Stones thrown up by the front tyres can hit the wheel motor and its cable. Please design a shield that rides on the upper suspension arm, one for each front wheel, two a year.

Datum: the arm's outer ball joint. "In" runs along the arm toward the frame, "forward" toward the nose. From 41 to 70 in, the arm has a flat top, from 16 mm forward of its centreline to 13 behind at the outer end and 16 behind at the inner, with two M5 threads at 45 and 62 in, both 11 forward. The shield should reach about 100 forward, over most of the arm's length.

Keep clear of these, which move against the arm:
- the wheel carrier, out to 15 in
- the motor's plug, 19 mm across, upright on the centreline between 138 and 146 in
- the frame bracket, from 159 in
- the shock, from 40 behind the centreline
- a post, from 121 forward
- the frame tube that carries the post, from 156 in and 96 forward

Reckon with a 20 N knock at the free edge.

A flat plate screwed on the arm's flat top moves with the arm, so its clearances hardly change. I cut it by laser from 1.9 mm 5052-H32 and tumble it to take off the burrs.

It starts 28 mm in, clear of the wheel carrier, and ends at 146, 10 mm short of the post's tube and 13 short of the bracket. Its front edge is one arc that reaches 107 mm forward, 14 short of the post; the rear edge is 14 mm behind the centreline. Near the plug the plate steps back: beyond 118 in, it exists only from 18 forward, so the plug can stand and move in the open corner. All corners are rounded to 5 mm.

The arm's edge, 16 mm forward, supports the plate against a knock from above. Even if only the 29 mm over that edge carry, 20 N at the front edge gives 20 × 91 / (29 × 1.9² / 6) = 104 MPa, below the sheet's yield. Two 5.5 mm holes take the screws, and four 4 mm holes lie in the outer part.

The part in FreeCAD (millimetres):

```python
"""Front guard."""

import FreeCAD as App
import Part
from FreeCAD import Vector

PANEL_T = 1.9
CLEAR = {3: 3.4, 4: 4.5, 5: 5.5, 6: 6.6, 8: 8.4}
GUARD_BOLT_S, GUARD_BOLT_D = (45, 62), 11
GUARD_INSIDE = [(146, 18), (118, 18), (118, -14), (28, -14)]
FRONT_GUARD_RIM, FRONT_GUARD_HOLES = [(28, 44), (80, 101), (146, 100)], [(66, 73), (83, 73), (98, 72), (133, 50)]
GUARD_HOLE = 4


def flat(outline, thickness, corner_radius, holes=()):
    """A cut sheet that lies about z = 0; holes are (x, y, diameter)."""
    sheet = outline.translated(Vector(0, 0, -thickness / 2)).extrude(Vector(0, 0, thickness))
    corners = [e for e in sheet.Edges if e.BoundBox.ZLength > thickness / 2]
    sheet = sheet.makeFillet(corner_radius, corners)
    for x, y, d in holes:
        sheet = sheet.cut(Part.makeCylinder(d / 2, thickness + 2, Vector(x, y, -thickness / 2 - 1)))
    return sheet


rim = [Vector(x, y, 0) for x, y in FRONT_GUARD_RIM]
holes = FRONT_GUARD_HOLES

arc = Part.Arc(*rim).toShape()
inside = Part.makePolygon([rim[-1], *[Vector(x, y, 0) for x, y in GUARD_INSIDE], rim[0]])
outline = Part.Face(Part.Wire([arc, *inside.Edges]))

result = flat(outline, PANEL_T, 5, [(*p, GUARD_HOLE) for p in holes] + [(s, GUARD_BOLT_D, CLEAR[5]) for s in GUARD_BOLT_S])
Part.show(result)
```
